At each end of a busway housing the side channels lose the support of the metal beyond. This part stiffens a channel's mouth and carries a guard plate.

Datum: the channel's web at y = 0 (the channel opens toward +y), at mid-height, on the axis of its last two bolts.
- Flanges: inner faces 122 apart, 32 deep, with inside bends of R3.
- Bolts: M8, one through each flange at y = 12.25. Their nuts, with flanges of 17.9, seat on this part.
- Guard plate: lies in the plane x = 20.5, held by three M5 screws at y = 5.25, z = 0 and ±45.
- Short circuit: the web pushes toward +y with about 3.7 kN, spread over its height.
- A hand may push the guard sideways with 250 N, 94.5 out from its seat.
- Quantity: 24,000 a year.

Two ribs across the web and two feet under the nuts make a closed frame, so it is folded from S355 strip 4 thick in a progressive die. A solid block of 41 x 22 x 121.5 would weigh 0.86 kg; the frame weighs 0.2.

Half of the 3.7 kN on one rib gives about 27 N·m. Through the middle screw hole some 210 mm³ of section modulus is left, so the stress is about 130 MPa, well under 355.

The strip's ends meet in a 0.5 gap under one nut, which clamps both, so neither rib is cut. The depth of 22 just holds the nut's flange, which reaches 21.2. A height of 121.5 leaves 0.5 to slide in between the flanges. The feet are cut back 3 at the web to clear the channel's bends. The M5 threads are drilled and tapped after folding.

The model, in build123d:

```python
"""End block. A frame folded from strip: its ribs stand on the web, its feet lie under the end nuts, and the guard plate is screwed to its +x rib. The origin is on the web, behind the bolts."""

from build123d import *

HEIGHT = 165
HOUSING_LENGTH = 1770
SHEET = 2.5
BAR_THICKNESS = 5
EARTH_THICKNESS = 2.5
WRAP = 1.25  # thirteen layers of mica
PHASES = ("N", "L3", "L2", "L1")
STACK_PITCH = BAR_THICKNESS + 2 * WRAP
PACKER = 1
ROOM_WIDTH = EARTH_THICKNESS + len(PHASES) * STACK_PITCH + 2 * PACKER
TROUGH_DEPTH = 16
SIDE_SHEET = 3  # of the side plates, whose webs bear a short circuit
WEB_WIDTH = ROOM_WIDTH + 2 * SIDE_SHEET  # over both side plates
ROOM_HEIGHT = HEIGHT - 2 * (TROUGH_DEPTH + SHEET)
BOLT_PITCH = 200
BOLT_MIDDLE_PITCH = 130
BOLTS_A_HALF_ROW = 5
BOLT_Y = 32.5
BOLT_HOLE = 9  # in flanges and end blocks, ISO 273 medium
BOLT_XS = sorted(way * (BOLT_MIDDLE_PITCH / 2 + k * BOLT_PITCH) for way in (-1, 1) for k in range(BOLTS_A_HALF_ROW))
END_BOLT_X = BOLT_XS[-1]
GUARD_GAP = 0.5  # to the housing's end, filled by the guard seal
GUARD_X = HOUSING_LENGTH / 2 + GUARD_GAP
GUARD_SCREW_Y = 25.5
GUARD_SCREW_ZS = (-45, 0, 45)
BLOCK_STRIP = 4  # also the inside radius of its bends
BLOCK_LENGTH = 2 * (GUARD_X - END_BOLT_X)
BLOCK_DEPTH = 22
BLOCK_PLAY = 0.5  # between the side plate's flanges; the end bolts spring them onto the feet, but they are drawn straight
BLOCK_HEIGHT = ROOM_HEIGHT - 2 * SIDE_SHEET - BLOCK_PLAY
BLOCK_SEAM = 0.5  # where the strip's ends meet under a nut, which clamps both, so that the ribs are whole
BLOCK_HEEL = 3  # cut off the feet to clear the side plate's bends
BLOCK_HEEL_ZS = (49, 52)  # between which the ribs narrow to the feet
BLOCK_BOLT_Y = BOLT_Y - WEB_WIDTH / 2
BLOCK_SCREW_Y = GUARD_SCREW_Y - WEB_WIDTH / 2
M5 = 5

start, stop = BLOCK_HEEL_ZS
with BuildPart() as block:
    with BuildSketch(Plane.ZX):
        RectangleRounded(BLOCK_HEIGHT, BLOCK_LENGTH, 2 * BLOCK_STRIP)
        offset(amount=-BLOCK_STRIP, mode=Mode.SUBTRACT)
        Rectangle(BLOCK_HEIGHT, BLOCK_SEAM, align=(Align.MIN, Align.CENTER), mode=Mode.SUBTRACT)
    extrude(amount=BLOCK_DEPTH)
    with BuildSketch(Plane.YZ):
        Polygon((0, start), (BLOCK_HEEL, stop), (BLOCK_HEEL, BLOCK_HEIGHT), (0, BLOCK_HEIGHT), align=None)
        mirror(about=Plane.XZ)
    extrude(amount=BLOCK_LENGTH, both=True, mode=Mode.SUBTRACT)
    with Locations(Plane.YZ.offset(BLOCK_LENGTH / 2)):
        with Locations([(BLOCK_SCREW_Y, z) for z in GUARD_SCREW_ZS]):
            Hole(M5 / 2, BLOCK_STRIP)
    with Locations((0, BLOCK_BOLT_Y)):
        Hole(BOLT_HOLE / 2)

result = block.part
```
